- Anchor for the 2 mm steel rope that raises a robot's claw.
- **Sits on:** the flat top of a 25.4 mm square cross tube. Datum: the tube's top face and its front edge. An M5 bolt may pass down through the tube, 12.7 mm behind that edge.
- **Rope pin:** M5, running across the robot, 18 mm above the top face and 16 mm behind the front edge. This position sets the claw's lever.
- **Rope end:** a thimble that swings on a sleeve round the pin. The sleeve is 8 mm in diameter and 13.9 mm long.
- **Pull:** up to 530 N. Its direction swings from 25° below the tube's top plane, forward, to 85° above it.
- Indoor use with shock loads. One is required annually.

The rope swings through 110°, so it needs a pin held on both sides with open space ahead and above. A short length of channel gives exactly that: a base and two legs, without bending or welding.

The channel is 20 mm wide with 3 mm walls. Its 14 mm gap takes the 13.9 mm sleeve, so tightening the pin clamps the sleeve and hardly bends the legs. The gap also lets the head of the base bolt through. Pin pressure in the legs is 530 / (2 × 5 × 3) = 18 MPa, which is light for 6063-T6.

The legs are 25 mm high and leave about 4 mm above the pin hole for the upward pull. The piece is cut 25.4 mm long to cover the tube's full width, which helps it resist tipping when the rope pulls forward. Both M5 bolts pass through 5.5 mm holes.

CAD program (build123d, mm):

```python
"""Rope clevis. A short channel on the cross tube; y is up from the tube's top face, and z runs back from its front edge."""

from build123d import *

X = Vector(1, 0, 0)
Y = Vector(0, 1, 0)
DOWN = (Align.CENTER, Align.CENTER, Align.MAX)
CLEAR = {3: 3.4, 4: 4.5, 5: 5.5, 6: 6.6, 8: 9, 10: 11}
TUBE = 25.4
ARM_L = 430
SLIDE_REAR = 82
SLIDE_RAILS = 35.3
SLIDE_FRONT, SLIDE_HALF = SLIDE_REAR + ARM_L, SLIDE_RAILS + TUBE / 2
CLEVIS_W = 20
CLEVIS_H = 25
CLEVIS_T = 3
ROPE_PIN = (496, 66)


def on(origin, up, along=None):
    """A place whose z axis points along up."""
    return Plane(origin, x_dir=along, z_dir=up).location


def drilled(d, depth, places):
    with Locations(*places):
        Cylinder(d / 2, depth, align=DOWN, mode=Mode.SUBTRACT)


with BuildPart() as clevis:
    with BuildSketch():
        Rectangle(CLEVIS_W, CLEVIS_H, align=(Align.CENTER, Align.MIN))
        with Locations((0, CLEVIS_T)):
            Rectangle(CLEVIS_W - 2 * CLEVIS_T, CLEVIS_H, align=(Align.CENTER, Align.MIN), mode=Mode.SUBTRACT)
    extrude(amount=TUBE)
    drilled(CLEAR[5], CLEVIS_T, [on((0, 0, TUBE / 2), -Y)])
    drilled(CLEAR[5], CLEVIS_W, [on((CLEVIS_W / 2, ROPE_PIN[1] - SLIDE_HALF, SLIDE_FRONT - ROPE_PIN[0]), X)])

result = clevis.part
```
